Guard fence, front posts: each holds one half of a safety light curtain and the end of a mesh panel. Heights are from the floor.

The post stands on a 10 mm foot plate, and the fence is 2,050 mm high. Its top takes a plug or signal lamp made for 60 × 40 × 2 rectangular tube. The curtain is 35 mm square, runs from 140 to 2,045, weighs 3.2 kg and has M6 threads in its back at 500 and 1,700. It sits flat against the inner 60 mm face, with nothing beside it in the opening.

Mesh clamps sit on the outer face at 211, 810, 1,410 and 2,009, each held by one 6.3 mm tapping screw.

A person may lean on it with 500 N at 1,500. Indoors; 20 a year.

The plug and lamp call for 60 × 40 × 2 tube, so the question is whether it is strong enough. Leaning gives 500 × 1.49 = 745 N·m at the foot. Across the 40 mm depth that is about 150 MPa, within the 235 of S235.

The post is sawn to 2,040 mm, the fence's height less the foot plate. Four 5 mm holes in the outer face are pilots for the clamps' tapping screws.

The curtain's threads face the post, so its screws must come from inside the tube. At 500 and 1,700 mm the inner wall has a 6.6 mm hole, and the outer wall a 12 mm one in line with it. The 10 mm head of an M6 cap screw passes through with its key and tightens on the inner wall. No bracket stands in the opening.

All holes are drilled before the post is welded to its foot and painted.

The part in CadQuery (millimetres):

```python
"""Curtain post. Z = 0 is its lower end, 10 mm above the floor; the heights listed below are from the floor. Its outer face is toward +X."""

import cadquery as cq

THIN = 10
CLEAR = {4: 4.5, 6: 6.6, 8: 9, 10: 11, 12: 13.5, 16: 18, 20: 22}  # clearance holes
FENCE_H = 2050
FENCE_POST = (40, 60, 2)
FENCE_FOOT = (150, 110, THIN)
CLAMP_Z = (211, 810, 1410, 2009)
CLAMP_PILOT = 5
CURTAIN_SCREWS_Z = (500, 1700)
CURTAIN_ACCESS = 12


def hollow(w, h, wall, length):
    """A cold-formed hollow section, EN 10219."""
    outer = cq.Workplane("XY").rect(w, h).extrude(length).edges("|Z").fillet(2 * wall)
    inner = (
        cq.Workplane("XY")
        .rect(w - 2 * wall, h - 2 * wall)
        .extrude(length)
        .edges("|Z")
        .fillet(wall)
    )
    return outer.cut(inner)


def outer_face():
    """The post's outer face, with its origin at floor level."""
    return cq.Workplane("YZ", origin=(FENCE_POST[0] / 2, 0, -FENCE_FOOT[2]))


def make_fence_post():
    return (
        hollow(*FENCE_POST, FENCE_H - FENCE_FOOT[2])
        .copyWorkplane(outer_face())
        .pushPoints([(0, z) for z in CLAMP_Z])
        .hole(CLAMP_PILOT, FENCE_POST[2] + 1)
    )


post = (
    make_fence_post()
    .copyWorkplane(outer_face())
    .pushPoints([(0, z) for z in CURTAIN_SCREWS_Z])
    .cboreHole(CLEAR[6], CURTAIN_ACCESS, FENCE_POST[2] + 1)
)

result = post
```
